Seventy-nine of these sheets and one end sheet make a stepper motor's stator stack, 28.8 mm long, so 1.58 million are needed a year. The stack fits a 20 mm square frame, and four M2 screws pass through it on a 16 mm square about the axis. An 11.7 mm rotor with 50 teeth turns inside with 0.075 mm of air all round, and the two-phase motor must step 1.8 degrees. The bore is honed once the sheets are stacked, and then centres both end caps. Every pole carries 28 turns of 0.18 mm wire over 0.19 mm slot film, laid by a needle that needs 1 mm of passage. The stack has to hold together before winding and come out with parallel ends, although strip is never equally thick across its width. Cost matters more than loss at speed, as the motor holds still for much of its duty.

Eight poles at 45 degrees, each with five teeth at 7.2 degrees, put neighbouring poles a quarter pitch apart, which gives the 1.8 degree step. The bore is 11.85 mm after honing. The sheet is punched 0.03 mm smaller, at 11.82 mm. Punched at the finished size it would leave nothing to hone, and taking off the same 0.03 mm would open the air gap from 0.075 to 0.09 mm and loosen the end caps. The end sheet is honed with the rest, so the same 11.82 mm is asked of its designer.

At this count a progressive die is the only sensible process, and low-carbon DC01 is the cheap strip for it. The sheet is 0.36 mm thick. Four half-sheared pegs, 0.82 mm across, press into 0.80 mm pits in the next sheet and hold the stack without welding.

Poles, pegs and screw holes all repeat every quarter turn, so each sheet can be laid 90 degrees on from the last, and uneven strip averages out. A notch 1.4 mm wide in one side shows the turn.

The poles are 1.5 mm wide and the slots end 8.75 mm from the axis, which leaves a yoke of at least 1.15 mm. The gaps between teeth narrow to 0.33 mm, less than the sheet's thickness, so those punches will wear first.

The part in build123d (millimetres):

```python
"""Stator lamination."""

from math import radians, tan
from build123d import *

FRAME = 20
HOLE_SQUARE = 16
M2_CLEAR = 2.2
SHEET = 0.36
STACK_R = 1.6
RIDGE = 0.1  # two sides of a sheet lie so much further in, which ribs the stack
NOTCH_AT, NOTCH_W, NOTCH_DEEP = 6, 1.4, 0.4  # marks the rolling direction; each sheet lies a quarter turn on
SEAM_AT, SEAM_W = -5.8, 0.8
LOCK_D, LOCK_PEG_D, LOCK_H = 0.8, 0.82, 0.18  # half-sheared interlocks, each peg tight in the next pit
STATOR_LOCK_AT, STATOR_LOCKS = (8.45, 5.7), 4
POLES, POLE_TEETH, ROTOR_TEETH = 8, 5, 50
POLE_PITCH, TOOTH_PITCH = 360 / POLES, 360 / ROTOR_TEETH
ROTOR_D, AIR_GAP = 11.7, 0.075
STATOR_BORE = ROTOR_D + 2 * AIR_GAP  # once honed
HONING = 0.015  # left on the bore's radius by the punch, and honed off in the stack
GAP_MOUTH, GAP_FLOOR, GAP_DEEP = 0.45, 0.33, 0.33  # between two teeth
POLE_W, SHOE_W, SHOE_BACK, YOKE = 1.5, 3.25, 6.6, 8.75  # the last two from the axis
ON_BASE = (Align.CENTER, Align.CENTER, Align.MIN)


def turned(point, angle):
    return tuple(Vector(point).rotate(Axis.Z, angle))[:2]


def slope(height, draft):
    return height * tan(radians(draft))


TIE_HOLES = [(x * HOLE_SQUARE / 2, y * HOLE_SQUARE / 2) for x, y in ((1, 1), (-1, 1), (-1, -1), (1, -1))]
STATOR_LOCK_SPOTS = [turned(STATOR_LOCK_AT, k * 360 / STATOR_LOCKS) for k in range(STATOR_LOCKS)]


def tooth_gap(way):
    """The gap between two teeth, about its mouth; it runs outward (1) or inward (-1)."""
    flare = (GAP_MOUTH - GAP_FLOOR) / 2
    corners = [(-GAP_DEEP, -GAP_MOUTH / 2 - flare), (GAP_DEEP, -GAP_FLOOR / 2), (GAP_DEEP, GAP_FLOOR / 2), (-GAP_DEEP, GAP_MOUTH / 2 + flare)]
    return [(way * x, way * y) for x, y in corners]


def stator_outline():
    with BuildSketch() as outline:
        RectangleRounded(FRAME, FRAME - 2 * RIDGE, STACK_R)
        with Locations((-FRAME / 2, NOTCH_AT)):
            Rectangle(2 * NOTCH_DEEP, NOTCH_W, mode=Mode.SUBTRACT)
        with PolarLocations(0, 2), Locations((-FRAME / 2, SEAM_AT)):
            Rectangle(2 * RIDGE, SEAM_W, mode=Mode.SUBTRACT)
    return outline.sketch


def slot_outline(*half):
    """The slot between two poles, from the corners of its half beside the pole on +x, up to the yoke."""
    yoke = half[-1][0]
    return [*half, (yoke, slope(yoke, POLE_PITCH / 2)), *[turned((x, -y), POLE_PITCH) for x, y in reversed(half)]]


def toothed_bore(stock=0):
    gaps = POLE_TEETH - 1
    with BuildSketch() as bore:
        Circle(STATOR_BORE / 2 - stock)
        with PolarLocations(0, POLES), PolarLocations(STATOR_BORE / 2, gaps, -(gaps - 1) / 2 * TOOTH_PITCH, gaps * TOOTH_PITCH):
            Polygon(*tooth_gap(1), align=None)
    return bore.sketch


WINDING_SLOT = slot_outline((STATOR_BORE / 2 - 0.7, SHOE_W / 2), (SHOE_BACK, SHOE_W / 2), (SHOE_BACK, POLE_W / 2), (YOKE, POLE_W / 2))


def stator_window():
    with BuildSketch() as window:
        add(toothed_bore(HONING))
        with PolarLocations(0, POLES):
            Polygon(*WINDING_SLOT, align=None)
    return window.sketch


outline = stator_outline()
window = stator_window()
holes = TIE_HOLES
locks = STATOR_LOCK_SPOTS
last = False

with BuildPart() as sheet:
    with BuildSketch():
        add(outline)
        add(window, mode=Mode.SUBTRACT)
        if holes:
            with Locations(*holes):
                Circle(M2_CLEAR / 2, mode=Mode.SUBTRACT)
    extrude(amount=SHEET)
    with Locations(*locks):
        Cylinder(LOCK_D / 2, SHEET if last else LOCK_H, align=ON_BASE, mode=Mode.SUBTRACT)
    if not last:
        with Locations(Plane.XY.offset(SHEET)), Locations(*locks):
            Cylinder(LOCK_PEG_D / 2, LOCK_H, align=ON_BASE)

result = sheet.part
```
